Foot of a six-axis robot arm for dusty, splashed workshops; 400 a year. Datum: floor at the turning axis, x rearward, z up. Four M20 anchors on a 300 mm square; 10 mm dowels at x ±103, y ±174. Reducer at z 146: Ø100 pilot, 7 long; nine M10 on Ø130, first at 30°; 8 mm pin at 10°; Ø250 case turning above z 159. A Ø55 cable tube rises through the seat from z 122, where four M4 on Ø66, first at 45°, hold its flange from below. An earth lug takes an M6 at z 122, on Ø130 at −30°. The floor plate takes six M4 on Ø310 at z 6. The rear plate, at x 274, spans y ±108, z 17–189, with M5 at y ±99, z 27/103/179 and y −37, z 27/179. The turret's stop strikes at 163° and 180°, radius 129–143, z 177–217, with 11 kN. Tool-line fittings (M14, M14, M16) enter at +y. The foot's two y sides have threads at z 11: M10 for lifting at x ±131, and small M4 at x ±73, ±93 and ±113. Loads: 2,410 N m tilting, 1,500 N m turning.

The tilting moment has to spread from a small reducer seat to wide anchors, so the body is a hollow cone with a 10 mm wall on a foot 22 mm thick. When the arm tilts it across a corner, a single anchor holds 2,410 N m / 0.424 m = 5.7 kN. The anchors' spot faces are milled 40 mm wide: the usual 33 mm for an M20 socket head would be 4 mm too narrow for the washer of 37 mm.

Ductile iron, sand cast, gives cone, rear cable box and stop lug in one piece at 400 a year. Outer faces have 1.5° of draft, the lug 1.1°, and milled faces 3 mm of stock. The raw rear face leans by 1.5° too, since upright it would drag in the sand over its 178 mm of height; so its stock grows from 3 mm at the top to 7.7 mm at the bottom.

The reducer seat is 24 mm thick, from z 122 to 146, and is milled on both sides: screw heads and tube flange bear below, the reducer above. A recess under the pilot collects old grease, and a plugged passage drains it sideways. The lug rises past the turning case, so its inner face is milled to radius 129, 4 mm clear. The foot's underside is relieved in the middle, so it bears toward its sides and does not rock.

The part in FreeCAD (millimetres):

```python
"""Base."""

import math
import FreeCAD as App
import Part
from FreeCAD import Vector

X, Y, Z = Vector(1, 0, 0), Vector(0, 1, 0), Vector(0, 0, 1)
ALONG_X = App.Placement(Vector(), App.Rotation(Vector(1, 1, 1), 120))
ALONG_Z = App.Placement()
AGAINST_Y = App.Placement(Vector(), App.Rotation(X, 90))
DRAFT, STOCK, LEAD_IN = 1.5, 3, 0.5  # cast faces along the pull lean by the draft, but for the lug (1.1)
PITCH = {3: 0.5, 4: 0.7, 5: 0.8, 6: 1, 8: 1.25, 10: 1.5, 14: 1, 16: 1}  # M14 and M16 are the fine threads of fittings
PLUG_PITCH = 1  # DIN 906 taper plugs, M8 x 1 and M10 x 1
CLEAR = {3: 3.4, 4: 4.5, 5: 5.5, 6: 6.6, 8: 9, 10: 11}
DRILL_POINT = 140


def evenly(count, first=0):
    return [first + 360 * k / count for k in range(count)]


def polar(r, angle):
    return r * math.cos(math.radians(angle)), r * math.sin(math.radians(angle))


def ring(h, pcd, angles):
    """Points on a pitch circle, h along a joint's axis."""
    return [Vector(*polar(pcd / 2, a), h) for a in angles]


def tapped(points, way, m, depth, through=0, pitch=0):
    """Tapped holes; a blind one is drilled three pitches deeper."""
    pitch = pitch or PITCH[m]
    return dict(kind="tap", points=[Vector(p) for p in points], way=way, d=m, depth=depth, drill=round(m - pitch + 0.001, 1), drilled=through or depth + 3 * pitch, through=bool(through))


def plugged(points, way, depth, through, m=8):
    """Through holes for taper plugs."""
    return tapped(points, way, m, depth, through, PLUG_PITCH)


def port(h, angle, mouth, end, m=8):
    """A plugged grease passage, drilled toward a joint's axis from the radius mouth to the radius end."""
    point, = ring(h, 2 * mouth, [angle])
    passage = plugged([point], (Vector(0, 0, h) - point).normalize(), 11, mouth - end, m)
    passage["through"] = False  # it ends in the drill's point
    return passage


def drilled(points, way, d, depth, wide=0, sunk=0):
    """Through holes, with a counterbore or spot face if it is wide and sunk."""
    return dict(kind="drill", points=[Vector(p) for p in points], way=way, d=d, depth=depth, wide=wide, sunk=sunk)


def reamed(points, way, d, depth, through=False):
    """H7 holes for dowels."""
    return dict(kind="ream", points=[Vector(p) for p in points], way=way, d=d, depth=depth, drill=d - 0.1, through=through)


R1 = dict(nose=13, out_pcd=130, out_m=10, out_bolts=evenly(9, 30), out_dowel=10, dowel=8, pilot=100)
TUBE_BOLTS = evenly(4, 45)
PILOT_DEPTH = 7
DOWEL_DEPTH = {8: 10, 6: 8, 4: 6}
TUBE_1 = dict(d=55, pcd=66)
FOOT, FOOT_T, FOOT_CORNER, FOOT_RELIEF = 376, 22, 10, 100
ANCHOR_PITCH, DOWEL_SPAN, DOWEL_X = 300, 348, 103
CONE_FOOT_R, CONE_TOP_R, CONE_TOP, BASE_WALL = 182, 135, 144, 10
J1_SEAT, J1_PAD_R, J1_UNDER, J1_RECESS = 146, 84, 122, PILOT_DEPTH + 2  # old grease gathers under the pilot
DRAIN_AT, DRAIN_FACE, DRAIN_RIB, EARTH_ANGLE = 135, 143, 22, -30
FLOOR_HOLE = 296
FLOOR_RECESS = 326
FLOOR_AT = 6
FLOOR_PCD = 310
BOX_HALF, BOX_BOTTOM, BOX_TOP, BOX_BACK, BOX_SLOPE, BOX_BLEND, FOOT_BLEND = 113, 14, 192, 274, (157, 195), 20, 6
PORT_HALF, PORT_Z, PORT_RIM = 90, (36, 170), 12
LUG_R, LUG_TOP, LUG_ANGLES = (129, 143), 217, (163, 180)  # the lug stands clear of the reducer's case, and so runs a little down the cone
LUG_CUT = J1_SEAT + R1["nose"] - 2  # down to here the lug's inner face is milled, 4 clear of the reducer's case
PLATE_SCREWS = [(y, z) for y in (-99, 99) for z in (27, 103, 179)] + [(-37, 27), (-37, 179)]
BOX_SIDE = App.Placement(Vector(0, BOX_HALF, BOX_BOTTOM), App.Rotation(X, DRAFT - 90))  # the far wall, which leans in
INTO_SIDE = BOX_SIDE.Rotation.multVec(Vector(0, 0, -1))
BASE = dict(
    anchors=drilled([(x * ANCHOR_PITCH / 2, y * ANCHOR_PITCH / 2, FOOT_T) for x in (-1, 1) for y in (-1, 1)], -Z, 22, FOOT_T, 40, 2),  # an M20 washer is 37 wide
    dowels=reamed([(x * DOWEL_X, y * DOWEL_SPAN / 2, 0) for x in (-1, 1) for y in (-1, 1)], Z, 10, FOOT_T, True),
    carrier=drilled(ring(J1_SEAT, R1["out_pcd"], R1["out_bolts"]), -Z, CLEAR[R1["out_m"]], J1_SEAT - J1_UNDER),
    pin=reamed(ring(J1_SEAT, R1["out_pcd"], [R1["out_dowel"]]), -Z, R1["dowel"], DOWEL_DEPTH[R1["dowel"]]),
    tube=tapped(ring(J1_UNDER, TUBE_1["pcd"], TUBE_BOLTS), Z, 4, 10),
    floor=tapped(ring(FLOOR_AT, FLOOR_PCD, evenly(6, 30)), Z, 4, 8),
    plate=tapped([(BOX_BACK, y, z) for y, z in PLATE_SCREWS], -X, 5, 9),
    drain=port(DRAIN_AT, 90, DRAIN_FACE, TUBE_1["d"] / 2 + 10, 10),
    air=tapped([BOX_SIDE.multVec(Vector(235, -h, 0)) for h in (42, 66)], INTO_SIDE, 14, 10, 10),
    user=tapped([BOX_SIDE.multVec(Vector(235, -94, 0))], INTO_SIDE, 16, 10, 10),
    earth=tapped(ring(J1_UNDER, R1["out_pcd"], [EARTH_ANGLE]), Z, 6, 11),
    tooling=plugged(ring(CONE_TOP, 208, evenly(4, 45)), -Z, 12, 12),  # they hold the casting on the mill, and lie under the reducer
    **{f"{name}_{side}": tapped([(s * x, -way.y * FOOT / 2, 11) for x in places for s in (-1, 1)], way, m, depth)
       for name, places, m, depth in (("lifting", [131], 10, 20), ("small", [73, 93, 113], 4, 6)) for side, way in (("near", Y), ("far", -Y))})


def outline(corners):
    """A face through corners (u, v); a third number rounds that corner."""
    points = [Vector(c[0], c[1], 0) for c in corners]
    path = []
    for k, corner in enumerate(points):
        if len(corners[k]) == 2:
            path.append([corner])
            continue
        r = corners[k][2]
        back = (points[k - 1] - corner).normalize()
        ahead = (points[(k + 1) % len(points)] - corner).normalize()
        half = back.getAngle(ahead) / 2
        reach = r / math.tan(half)
        middle = corner + (back + ahead).normalize() * (r / math.sin(half) - r)
        path.append([corner + back * reach, middle, corner + ahead * reach])
    edges = []
    for k, corner in enumerate(path):
        edges.append(Part.LineSegment(path[k - 1][-1], corner[0]).toShape())
        if len(corner) == 3:
            edges.append(Part.Arc(*corner).toShape())
    return Part.Face(Part.Wire(edges))


def oblong(u0, u1, v0, v1, r=0):
    return outline([(u, v, r)[:3 if r else 2] for u, v in ((u0, v0), (u1, v0), (u1, v1), (u0, v1))])


def sector(radii, angles, r=0):
    """A piece of a ring, with rounded corners."""
    (inner, outer), (first, last) = radii, angles
    edges, on_lines, on_arcs = [], [], []
    for radius, side, angle, way in ((outer, -1, first, 1), (outer, -1, last, -1), (inner, 1, last, -1), (inner, 1, first, 1)):
        reach = radius + side * r
        turned = angle + way * math.degrees(math.asin(r / reach))
        centre = Vector(*polar(reach, turned), 0)
        on_line = Vector(*polar(math.sqrt(reach ** 2 - r ** 2), angle), 0)
        on_arc = Vector(*polar(radius, turned), 0)
        if r:
            middle = centre + (on_line + on_arc - centre * 2).normalize() * r
            edges.append(Part.Arc(on_line, middle, on_arc).toShape())
        on_lines.append(on_line)
        on_arcs.append(on_arc)
    half = (first + last) / 2
    edges += [Part.Arc(on_arcs[0], Vector(*polar(outer, half), 0), on_arcs[1]).toShape(),
              Part.LineSegment(on_lines[1], on_lines[2]).toShape(),
              Part.Arc(on_arcs[2], Vector(*polar(inner, half), 0), on_arcs[3]).toShape(),
              Part.LineSegment(on_lines[3], on_lines[0]).toShape()]
    return Part.Face(Part.Wire(Part.sortEdges(edges)[0]))


def turn(corners):
    """Revolves a half section (radius, place along the axis)."""
    return outline(corners).transformed(AGAINST_Y.toMatrix()).revolve(Vector(0, 0, 0), Z, 360)


def prism(face, plane, start, end):
    """Extrudes a face from start to end along the plane's normal."""
    solid = face.translated(Vector(0, 0, start)).extrude(Vector(0, 0, end - start))
    return solid.transformed(plane.toMatrix())


def drafted(u0, u1, v0, v1, r, start, end):
    """An upright oblong prism that narrows by the draft from start to end."""
    lean = abs(end - start) * math.tan(math.radians(DRAFT))
    wide = oblong(u0, u1, v0, v1, r).OuterWire
    narrow = oblong(u0 + lean, u1 - lean, v0 + lean, v1 - lean, r - lean if r else 0).OuterWire
    return Part.makeLoft([wide.translated(Vector(0, 0, start)), narrow.translated(Vector(0, 0, end))], True, True)


def disc(d, start, end):
    return Part.makeCylinder(d / 2, end - start, Vector(0, 0, start))


def bore(d, mouth, floor, lead=LEAD_IN):
    """A machined seat with a lead-in at its mouth."""
    inward = math.copysign(lead, floor - mouth)
    return turn([(0, mouth), (d / 2 + lead, mouth), (d / 2, mouth + inward), (d / 2, floor), (0, floor)])


def cut_holes(shape, *groups):
    for h in groups:
        if h["kind"] == "drill":
            steps = [(h["wide"], h["sunk"])] * bool(h["wide"]) + [(h["d"], h["depth"] + 1)]
        elif h["kind"] == "ream" or h["through"] and h["drilled"] <= h["depth"]:
            steps = [(h["d"], h["depth"] + 1)]
        else:
            steps = [(h["d"], h["depth"]), (h["drill"], h["drilled"])]
        section, top = [(0, -0.5)], -0.5
        for d, depth in steps:
            section += [(d / 2, top), (d / 2, depth)]
            top = depth
        point = 0 if h["kind"] == "drill" or h["through"] else h["drill"] / 2 / math.tan(math.radians(DRILL_POINT / 2))
        cutter = turn(section + [(0, top + point)])
        turned = App.Rotation(Z, h["way"])
        shape = shape.cut([cutter.transformed(App.Placement(p, turned).toMatrix()) for p in h["points"]])
    return shape


def box_side(inset):
    """The rear box seen from the side. Its raw rear face leans by the draft, so its stock grows downward."""
    low, high = BOX_SLOPE
    lean = (BOX_TOP - BOX_BOTTOM) * math.tan(math.radians(DRAFT))
    return outline([(0, BOX_BOTTOM + inset), (BOX_BACK + STOCK + lean, BOX_BOTTOM + inset), (BOX_BACK + STOCK, BOX_TOP - inset), (high + inset / 2, BOX_TOP - inset, 6), (low + inset / 2, CONE_TOP - inset, 6), (0, CONE_TOP - inset)])


def base_skin():
    top_half = BOX_HALF - (BOX_TOP + 1 - BOX_BOTTOM) * math.tan(math.radians(DRAFT))
    box = prism(outline([(-BOX_HALF, BOX_BOTTOM), (BOX_HALF, BOX_BOTTOM), (top_half, BOX_TOP + 1), (-top_half, BOX_TOP + 1)]), ALONG_X, 60, BOX_BACK + 20)
    box = box.common(prism(box_side(0), AGAINST_Y, -BOX_HALF - 1, BOX_HALF + 1))
    lean = (CONE_FOOT_R - CONE_TOP_R) / (CONE_TOP - FOOT_T)
    box = box.fuse(turn([(0, BOX_BOTTOM), (CONE_FOOT_R + lean * (FOOT_T - BOX_BOTTOM) - 0.3, BOX_BOTTOM), (CONE_TOP_R - 0.3, CONE_TOP), (0, CONE_TOP)])).removeSplitter()
    # the box's side walls meet the cone in hyperbolas
    box = box.makeFillet(BOX_BLEND, [e for e in box.Edges if isinstance(e.Curve, Part.Hyperbola)])

    # the foot narrows both ways from the parting
    foot = (-FOOT / 2, FOOT / 2, -FOOT / 2, FOOT / 2, FOOT_CORNER)
    skin = drafted(*foot, BOX_BOTTOM, -STOCK).fuse(drafted(*foot, BOX_BOTTOM, FOOT_T)).removeSplitter()
    skin = skin.makeChamfer(1, [e for e in skin.Edges if e.CenterOfMass.z > FOOT_T - 0.01])
    skin = skin.cut(prism(outline([(-FOOT_RELIEF - 4, -STOCK - 1), (FOOT_RELIEF + 4, -STOCK - 1), (FOOT_RELIEF - 3, STOCK), (3 - FOOT_RELIEF, STOCK)]), ALONG_X, -FOOT, FOOT))
    cone = turn([(0, FOOT_T - 1), (CONE_FOOT_R + 4, FOOT_T - 1), (CONE_FOOT_R + 4, FOOT_T), (CONE_FOOT_R, FOOT_T, 5), (CONE_TOP_R, CONE_TOP, 1), (J1_PAD_R + 2, CONE_TOP), (J1_PAD_R, J1_SEAT + STOCK), (0, J1_SEAT + STOCK)])
    blend = [(BOX_HALF + 8, FOOT_T - 1), (BOX_HALF + 8, FOOT_T), (BOX_HALF, FOOT_T, FOOT_BLEND), (BOX_HALF - 2, FOOT_T + 10)]
    blends = prism(outline(blend + [(-y, *rest) for y, *rest in blend[::-1]]), ALONG_X, BOX_HALF, FOOT / 2 - 2)
    rib = drafted(-DRAIN_RIB / 2, DRAIN_RIB / 2, CONE_TOP_R - 10, DRAIN_FACE + 0.5, 3, DRAIN_AT - 18, CONE_TOP)
    (inner, outer), (first, last) = LUG_R, LUG_ANGLES
    lug = Part.makeLoft([sector((inner - STOCK - lean, outer + lean), (first - 0.45 * lean, last + 0.45 * lean), 2).OuterWire.translated(Vector(0, 0, z))
                         for z, lean in ((CONE_TOP - 34, 2), (LUG_TOP, 0))], True)
    for solid in (cone, box, blends, rib, lug):
        skin = skin.fuse(solid).removeSplitter()
    return skin


def base_room():
    """Cone and box are hollow, open below and behind"""
    box = drafted(60, BOX_BACK - PORT_RIM - 3, 9 - BOX_HALF, BOX_HALF - 9, 8, BOX_BOTTOM, BOX_TOP)
    box = box.common(prism(box_side(9), AGAINST_Y, -BOX_HALF, BOX_HALF))
    box = box.cut(disc(2 * J1_PAD_R + 24, J1_UNDER - 10, BOX_TOP))
    roof, hole = CONE_TOP - 12, TUBE_1["d"] / 2 - 4
    room = turn([(0, -STOCK), (FLOOR_HOLE / 2, -STOCK), (FLOOR_HOLE / 2, FOOT_T + 2, 3), (CONE_FOOT_R - BASE_WALL - 2, FOOT_T + 2, 5), (CONE_TOP_R - BASE_WALL + 4, roof, 8), (J1_PAD_R + 8, roof, 6),
                 (J1_PAD_R - 4, J1_UNDER - STOCK, 4), (hole, J1_UNDER - STOCK), (hole, J1_SEAT + STOCK), (0, J1_SEAT + STOCK)])
    room = room.fuse(box).removeSplitter()
    room = room.cut(drafted(-DRAIN_RIB / 2, DRAIN_RIB / 2, J1_PAD_R - 5, DRAIN_FACE, 0, CONE_TOP, DRAIN_AT - 10))
    room = room.fuse(prism(oblong(-PORT_HALF, PORT_HALF, *PORT_Z, 10), ALONG_X, BOX_BACK - 30, BOX_BACK + 3 * STOCK))  # out through the leaning raw face
    return room.removeSplitter()


base = base_skin().cut(base_room())
for tool in (
    disc(2 * FOOT, -STOCK - 1, 0),
    disc(FLOOR_RECESS, -1, FLOOR_AT),
    disc(2 * J1_PAD_R + 10, J1_UNDER - STOCK - 1, J1_UNDER),
    disc(2 * J1_PAD_R + 10, J1_SEAT, J1_SEAT + STOCK + 1),
    bore(R1["pilot"], J1_SEAT, J1_SEAT - J1_RECESS),
    prism(sector((LUG_R[0] - 4 * STOCK, LUG_R[0]), (LUG_ANGLES[0] - 5, LUG_ANGLES[1] + 5)), ALONG_Z, LUG_CUT, LUG_TOP + 1),
    bore(TUBE_1["d"], J1_UNDER, J1_SEAT, lead=1),
    prism(oblong(-FOOT, FOOT, 0, 2 * BOX_TOP), ALONG_X, BOX_BACK, BOX_BACK + 20),
):
    base = base.cut(tool).removeSplitter()
base = cut_holes(base, *BASE.values())

result = base.removeSplitter()
Part.show(result)
```
